The driven pulley of an orbital shaker turns the front crank and also balances half of the moving tray. 3,000 are made a year.

1. It hangs under a flat crank face, on a 13.97 mm spigot. Two M4 screws from below enter that face 11 mm from the axis, on a line square to the crank's throw.
2. A round belt, 4 mm thick, runs with its middle 5 mm below the face.
3. The motor pulley has a 40 mm pitch diameter and turns at 1,050 rpm when the crank turns at 300.
4. The pulley must be out of balance by 14 kg mm, directly opposite the throw.
5. Everything stays within 85 mm of the axis and within 24 mm below the face. The motor's plate and a bearing housing lie beyond.

The speeds fix the pitch diameter: 40 x 1,050 / 300 = 140 mm. A pulley that wide has room for the balance weight inside its rim, so one iron casting does both jobs and no weight has to be bolted on.

The underside is pocketed 15 mm deep below a 5 mm web. On the side opposite the throw, the iron between radii 45 and 66 mm stays. That half ring gives 2/3 x (66³ - 45³) x 15 x 7.2e-6 = 14.1 kg mm.

The groove has a round bottom and is 5 mm wide, so the 4 mm belt seats without being pinched. The hub is 36 mm across and 10 mm deep, enough for the bore and both screws.

Sand casting suits a shape that draws one way, with 2° of draft and 3 mm fillets. A true grip is turned on the rim first. Face, groove and bore are then cut in one chucking, so that the belt runs true.

The model, in CadQuery:

```python
"""Weighted pulley."""

import math
import cadquery as cq

FLOOR_Z = 18
CAST_DRAFT = 2
LIP_H = 5
SPAN = 28
SHOULDER_Z = FLOOR_Z + LIP_H + SPAN
SEAT_L = 29
HEAD_SCREW_R = 11
HEAD_Z = SHOULDER_Z + SEAT_L
BELT_D = 4
BELT_Z = HEAD_Z - 5
GROOVE_R = 2.5
PULLEY_PITCH_D, PULLEY_H, PULLEY_RIM_BORE, PULLEY_WEB, PULLEY_HUB_D, PULLEY_HUB_H, PULLEY_BORE = 140, 20, 132, 5, 36, 10, 14
LOBE_R = 45
HEAD_SCREWS = [(0, -HEAD_SCREW_R), (0, HEAD_SCREW_R)]


def belt_groove(pitch_d):
    """A round-bottomed groove about z = 0, for a cord whose middle runs at pitch_d."""
    return (
        cq.Workplane("XZ")
        .pushPoints([((pitch_d - BELT_D) / 2 + 6, 0)])
        .slot2D(12, 2 * GROOVE_R)
        .revolve(360, (0, 0, 0), (0, 1, 0))
    )


def pulley_casting():
    """Web, rim, hub and lobe below z = 0."""
    rim, hub, lean = (PULLEY_PITCH_D + BELT_D) / 2, PULLEY_HUB_D / 2, (PULLEY_H - PULLEY_WEB) * math.tan(math.radians(CAST_DRAFT))
    mouth_r, lobe_r = PULLEY_RIM_BORE / 2 + lean / 2, LOBE_R + lean / 2
    mouth = (
        cq.Workplane("XY", origin=(0, 0, -PULLEY_H))
        .moveTo(0, -lobe_r)
        .lineTo(0, -mouth_r)
        .threePointArc((mouth_r, 0), (0, mouth_r))
        .lineTo(0, lobe_r)
        .threePointArc((-lobe_r, 0), (0, -lobe_r))
        .close()
        .val()
    )
    mouth = mouth.fillet2D(5, mouth.Vertices())
    pocket = (
        cq.Workplane("XY", origin=(0, 0, -PULLEY_H))
        .add(mouth)
        .toPending()
        .extrude(PULLEY_H - PULLEY_WEB, taper=CAST_DRAFT)
        .faces(">Z")
        .edges()
        .fillet(3)
    )
    boss = (
        cq.Workplane("XZ")
        .polyline([(0, -PULLEY_WEB), (0, -PULLEY_HUB_H), (hub, -PULLEY_HUB_H), (hub + 2.5, -PULLEY_WEB)])
        .close()
        .revolve(360, (0, 0, 0), (0, 1, 0))
    )
    return (
        cq.Workplane("XY")
        .circle(rim)
        .extrude(-PULLEY_H)
        .cut(pocket)
        .union(boss)
        .edges("%CIRCLE")
        .filter(lambda edge: abs(edge.radius() - hub - 2.5) < 0.01)
        .fillet(3)
    )


pulley = (
    pulley_casting()
    .cut(belt_groove(PULLEY_PITCH_D).translate((0, 0, BELT_Z - HEAD_Z)))
    .faces(">Z")
    .workplane(origin=(0, 0, 0))
    .hole(PULLEY_BORE)
    .faces(">Z")
    .workplane(origin=(0, 0, 0))
    .pushPoints(HEAD_SCREWS)
    .hole(2 * 2.25)
)

result = pulley
```
